The shin of a small outdoor robot swings on this pin, which spans the two glass-filled nylon halves of the thigh. Depths in millimetres from the back of the inner half.
- Inner half: hole 5.0 to depth 4.5, with a recess 8.3 across and 1 deep at the back. Nothing may stand out behind.
- Shin: two plain polymer bushes, bore 5, at 4.6 to 8.6 and 14 to 18.
- Outer half: hole 5.0 from 18.1 to 19.8. It is fitted last and held by an M3 screw, 5 long, whose head seats on the pin's end at 19.8.
- The pin must stand firmly in the inner half while the shin is put on.
- Load: up to about 280 N on a bush, as a jump starts.
- Dew and dust.
- 60,000 a year.

Dew and a plain bush call for a smooth pin that doesn't rust, and the stepped shape at this volume suits cold heading, so it is 304 stainless.

Beyond its head it is knurled, 5.05 mm across, and pressed into the inner half. A head 8 mm across and 1 mm thick fills the recess and keeps the pin from being pulled through. The knurl ends 0.2 mm before the first bush.

From there the journal is ground to 4.96 mm, for play in both bushes, and runs on into the outer half. The pin is thus held at both ends. The weakest section is at the outer bush, where the thread hollows it. With about 230 N at the end support, 3 mm away, the stress is 690 / 10.4 = 66 MPa.

The M3 thread is 6.5 mm deep, 1.5 mm more than the screw. A 0.3 mm chamfer leads the bushes on.

CAD program (CadQuery, mm):

```python
"""Knee pin. Z runs outward along it from the robot's middle plane; the back of the thigh's inner half, depth 0, lies at Z 55.2."""

import cadquery as cq

THIGH_X = (55.2, 57.6, 60, 76.5)  # inner face, floor, seam, outer face
MOULD_PRESS = 0.05
LEAD_IN = 0.3
KNEE_BUSH, KNEE_HUB_X, KNEE_PLAY = (5, 7, 4, 11, 1), 59.8, 0.1  # bore, outside, length, flange, its thickness
KNEE_PIN = (4.96, 8, 1, 75)  # journal, head, its thickness, and the end on which the knee screw seats
KNEE_SCREW = (10, 1.7, 5)

KNEE_TAP, KNEE_SHOULDER = KNEE_SCREW[2] + 1.5, KNEE_HUB_X - 2 * KNEE_PLAY


def make_knee_pin():
    (journal, head, thickness, end), back, seat = KNEE_PIN, THIGH_X[0], (KNEE_BUSH[0] + MOULD_PRESS) / 2
    r, shoulder = journal / 2, KNEE_SHOULDER
    return (
        cq.Workplane("XZ")
        .polyline([(0, back), (head / 2, back), (head / 2, back + thickness), (seat, back + thickness), (seat, shoulder), (r, shoulder), (r, end - LEAD_IN), (r - LEAD_IN, end), (0, end)])
        .close()
        .revolve(360, (0, 0, 0), (0, 1, 0))
        .faces(">Z")
        .workplane(origin=(0, 0, end))
        .hole(3, KNEE_TAP)
    )


result = make_knee_pin()
```
